This screw sets the up-and-down aim of an optical head by hand. Zero is the face on which its bronze nut sits, up being toward the knob. The nut is threaded M4 x 0.25 from +6 to -7 mm. At mid travel the screw stands on a hardened flat pad at -9.3 mm, through a 2.5 mm steel ball that is to be bonded into its end. It moves 1.9 mm either way from there and carries up to 30 N, while a nylon tip drags on the thread. The knob's bore is 3.5 mm and runs from 8.4 to 17.4 mm; an M3 set screw comes in from the side at 11.9 mm. Below 8.4 mm the knob is hollow, 6.2 mm across. Quantity: 200 a year.

Fine adjustment under 30 N is a matter of wear and smooth running, not strength. 17-4PH stainless is hard enough for so fine a thread, needs no plating that would change its size, and pairs well with the bronze nut.

The threaded part runs from 8.4 down to -8.3 mm. Its upper end is a shoulder that the knob sits on, and it is long enough that the nut stays filled with thread at the inner end of travel. Above it a 3.45 mm shank, 8 mm long, enters the knob and ends 1 mm short of the bore's floor. A flat 4 mm long takes the set screw, so that its mark can't jam the knob.

The ball sits in a 2.55 mm bore, 1.5 mm deep, with 1 mm showing. Its widest part lies inside the bore, so the steel around it holds it sideways. The screw is turned and threaded, then the flat is milled.

The part in CadQuery (millimetres):

```python
"""Pitch screw."""

import cadquery as cq

BREAK = 0.3
GLUE = 0.05  # play of a bonded round seat
BASE_T = 10
BEARING_W = 11
LIP_T = 1.5
SPACER_T = 1
PLATE_Z = LIP_T + BEARING_W + SPACER_T
PLATE_T = 7
PAD_T = 1.2
FINE_D = 4
TRAVEL = 1.9
COLLAR_T = 1.5
KNOB_SKIRT_L = 5
KNOB_SET_Z, KNOB_AT = 8.5, COLLAR_T + TRAVEL
SHANK_D, SHANK_L, FLAT_R, FLAT_L = 3.45, 8, 1.45, 4
SHOULDER = KNOB_AT + KNOB_SKIRT_L
TIP_BALL, TIP_OUT = 2.5, 1
PITCH_REACH = PLATE_Z + PLATE_T - BASE_T - PAD_T

reach = PITCH_REACH

screw = (
    cq.Workplane("XY", origin=(0, 0, TIP_OUT - reach))
    .circle(FINE_D / 2)
    .extrude(SHOULDER + reach - TIP_OUT)
    .faces(">Z")
    .workplane()
    .circle(SHANK_D / 2)
    .extrude(SHANK_L)
    .faces("<Z or >Z")
    .edges()
    .chamfer(BREAK)
    .faces("<Z")
    .workplane()
    .hole(TIP_BALL + GLUE, TIP_BALL - TIP_OUT)
)

# flat for the knob's set screw
flat = cq.Workplane("XY", origin=(FLAT_R, 0, KNOB_AT + KNOB_SET_Z)).box(
    1, FINE_D, FLAT_L, centered=(False, True, True)
)

result = screw.cut(flat)
```
